Close the service opening in the underside of a table-top machine, through which a technician reaches motors, belts and plugs. The opening is 404 × 240 mm with 4 mm corners; from its centre, the floor has six M3 threads at x = 0 and ±187 mm, y = ±126.5 mm, and other screw heads begin at y = ±139 mm. The floor stands 8 mm above the table, the cover carries only its own weight and an occasional push by hand in a dry office, and 200 are needed a year.

This has to be a flat cover that comes off with one driver and stays clear of the table. I cut it from 1.5 mm galvanised sheet by laser, with no bends and no coating.

At 416 × 266 mm it overlaps the opening by 6 mm at the sides and 13 mm at front and rear. The screws sit in the middle of the wider borders, 6.5 mm from either edge. The lid ends 6 mm short of the neighbouring screw heads.

It weighs 416 × 266 × 1.5 mm³ × 7.85 g/cm³ = 1.3 kg, or about 2 N a screw. Taken as a strip across the 253 mm between screw rows, it sags only 0.1 mm, so it needs no ribs. With button heads of 1.65 mm under it, 4.8 mm is left above the table. The 3.4 mm holes take up small errors in the floor's threads.

The model, in CadQuery:

```python
"""Floor lid. A plain cover: it opens the way to motors, belts and plugs.
The opening's centre lies at SERVICE_AT, not at the origin; z = 0 is the lid's lower face."""

import cadquery as cq


def grid(us, vs):
    return [(u, v) for u in us for v in vs]


def pair(half, middle=0):
    return middle - half, middle + half


CLEAR = {2.5: 2.9, 3: 3.4, 3.5: 4, 4: 4.5, 5: 5.5}
PAN_T = 1.5
SERVICE_AT = (-8, 30)
LID_SIZE = (416, 266)
LID_SCREWS = grid((SERVICE_AT[0], *pair(187, SERVICE_AT[0])), pair(126.5, SERVICE_AT[1]))

result = (
    cq.Workplane("XY")
    .center(*SERVICE_AT)
    .rect(*LID_SIZE)
    .extrude(PAN_T)
    .edges("|Z")
    .fillet(4)
    .cut(cq.Workplane("XY").pushPoints(LID_SCREWS).circle(CLEAR[3] / 2).extrude(PAN_T))
)
```
